- Holds a 7 g optical flow sensor beside a drone's deck plate, looking straight down past the plate's edge.
- Datum: sensor's optical axis x = y = 0, plate's top z = 0; the plate lies toward +x.
- Sensor: 19.8 x 28.3 mm with rounded ends, 7.3 mm high, with a 10 mm lens below. It goes in from above, and a flat lid closes it.
- Plate: 2 mm thick, edge at x = 16.2 near y = 0. From (16.2, ±5.4) the edge slants out to (-1.5, ±31.7).
- A bridge stands on the plate from x = 16.4. Its two M3 screws come down at (20.4, ±6) and need threads under the plate.
- Two M2 clearance holes in the plate at (19.7, 0) and (25.3, 0) are free for this part.
- Below the plate there are 25 mm of room.
- A hand may lean on the lid with 50 N.
- Build rate: 60 a year.

The bridge occupies the top of the plate, so I fix the pod from below. Its foot lies under the plate and doubles as the nut for the bridge's screws. Two M2 screws of its own keep it in place when the bridge comes off.

Cup, leg and foot are one piece milled from 6061-T6. The foot is 5 mm thick, for 5 mm of M3 thread. A leg 2.5 mm thick and 12 mm wide passes the plate's edge with 3.8 mm to spare, at the leg's corners, where the edge slants. A window lightens the foot just behind it and leaves two strips 1.8 mm wide. A 50 N push at the lid's far edge gives about 50 x 24.5 / 15 = 82 MPa there, and about as much in the leg, far below yield.

The cup has 1.2 mm walls and floor, and its pocket leaves 0.15 mm round the sensor. An 11 mm hole in the floor clears the lens. Two ears, 17.7 mm either side of the centre, take M1.6 lid screws, since the walls are too thin for a thread.

The model, in build123d:

```python
"""Pod body."""

import math
from build123d import *

PLATE_T = 2
BRIDGE_SCREW = (31.3, 6)
BRIDGE_FOOT = 9.3
POD_X, POD_W, POD_L, POD_R, POD_EAR, POD_EAR_R = -51.7, 22.5, 31, 9.5, 17.7, 2.3
POD_BOTTOM = 3
POD_SEAM = 11.5
POD_WALL = 1.2
POD_EYE = 11
POD_LEG_T, POD_FOOT_T, POD_THREAD = 2.5, 5, 5.5
POD_FIXINGS = [(-32, 0), (-26.4, 0)]
DOWN = (Align.CENTER, Align.CENTER, Align.MAX)
CORNERS = [(1, 1), (-1, 1), (-1, -1), (1, -1)]  # signs of x and y in the drone's quarters; BRIDGE_SCREW, POD_FIXINGS and POD_X are measured from the drone's centre


def fourfold(x, y):
    return [(sx * x, sy * y) for sx, sy in CORNERS]


BRIDGE_HOLES = fourfold(*BRIDGE_SCREW)
POD_POSTS = BRIDGE_HOLES[1:3]
POD_HOLES, POD_THREADS = ([(x - POD_X, y) for x, y in points] for points in (POD_POSTS, POD_FIXINGS))
POD_SCREWS = [(0, POD_EAR), (0, -POD_EAR)]


def outline(corners):
    """A face through corners (x, y, radius), each rounded by its radius."""
    points = [Vector(x, y) for x, y, _ in corners]
    ends, edges = [], []
    for k, point in enumerate(points):
        back, ahead = (points[k - 1] - point).normalized(), (points[(k + 1) % len(points)] - point).normalized()
        radius, half = corners[k][2], math.radians(back.get_angle(ahead)) / 2
        run = radius / math.tan(half)
        ends.append((point + back * run, point + ahead * run))
        if radius:
            edges.append(Edge.make_three_point_arc(ends[k][0], point + (back + ahead).normalized() * (radius / math.sin(half) - radius), ends[k][1]))
    edges += [Edge.make_line(ends[k - 1][1], ends[k][0]) for k in range(len(points))]
    face = Face(Wire(edges))
    return face if face.normal_at().Z > 0 else -face


def flipped(corners, sx, sy):
    return [(sx * x, sy * y, r) for x, y, r in corners]


def about_x(half):
    return [*half, *flipped(half, 1, -1)[::-1]]


def bar(start, end, width, mode=Mode.ADD):
    """Adds a round-ended bar between two points to the sketch."""
    way = Vector(end) - Vector(start)
    with Locations((Vector(start) + Vector(end)) / 2):
        SlotCenterToCenter(way.length, width, rotation=math.degrees(math.atan2(way.Y, way.X)), mode=mode)


def on_top(points, z):
    return [Pos(x, y, z) for x, y in points]


def holes(places, d, depth, mode=Mode.SUBTRACT):
    with Locations(*places):
        Cylinder(d / 2, depth, align=DOWN, mode=mode)


def block(x, y, z, mode=Mode.ADD):
    """A box between two values on each axis."""
    with Locations((sum(x) / 2, sum(y) / 2, sum(z) / 2)):
        Box(abs(x[1] - x[0]), abs(y[1] - y[0]), abs(z[1] - z[0]), mode=mode)


def pod_outline():
    with BuildSketch() as plan:
        RectangleRounded(POD_W, POD_L, POD_R)
        bar((0, -POD_EAR), (0, POD_EAR), 2 * POD_EAR_R)
        fillet([v for v in plan.vertices() if abs(abs(v.X) - POD_EAR_R) < 0.01 and abs(v.Y) < POD_EAR - 0.1], 2)
    return plan.sketch


wall, toe = POD_W / 2, POD_THREADS[1][0] + 2.8
with BuildPart() as pod:
    extrude(Pos(0, 0, POD_BOTTOM) * pod_outline(), amount=POD_SEAM - POD_BOTTOM, dir=(0, 0, 1))
    with BuildSketch(Plane.XY.offset(POD_BOTTOM + POD_WALL)):
        RectangleRounded(POD_W - 2 * POD_WALL, POD_L - 2 * POD_WALL, POD_R - POD_WALL)
    extrude(amount=POD_SEAM, mode=Mode.SUBTRACT)
    leg = POD_L / 2 - POD_R
    block((wall - POD_LEG_T, wall), (-leg, leg), (-PLATE_T, POD_BOTTOM))
    extrude(Pos(0, 0, -PLATE_T) * outline(about_x([(wall - POD_LEG_T, leg, 0), (wall + 2, leg, 3), (wall + 5.5, BRIDGE_FOOT, 3), (toe, BRIDGE_FOOT, 3)])), amount=-POD_FOOT_T)
    extrude(Pos(0, 0, -PLATE_T) * outline(about_x([(wall, leg - 1.8, 1.7), (wall + 5.6, leg - 1.8, 1.7)])), amount=-POD_FOOT_T, mode=Mode.SUBTRACT)
    holes([Pos(0, 0, POD_SEAM)], POD_EYE, POD_SEAM)  # the sensor looks down
    holes(on_top(POD_SCREWS, POD_SEAM), 1.6, POD_THREAD)
    holes(on_top(POD_HOLES, -PLATE_T), 3, POD_FOOT_T)
    holes(on_top(POD_THREADS, -PLATE_T), 2, POD_FOOT_T)

result = pod.part
```
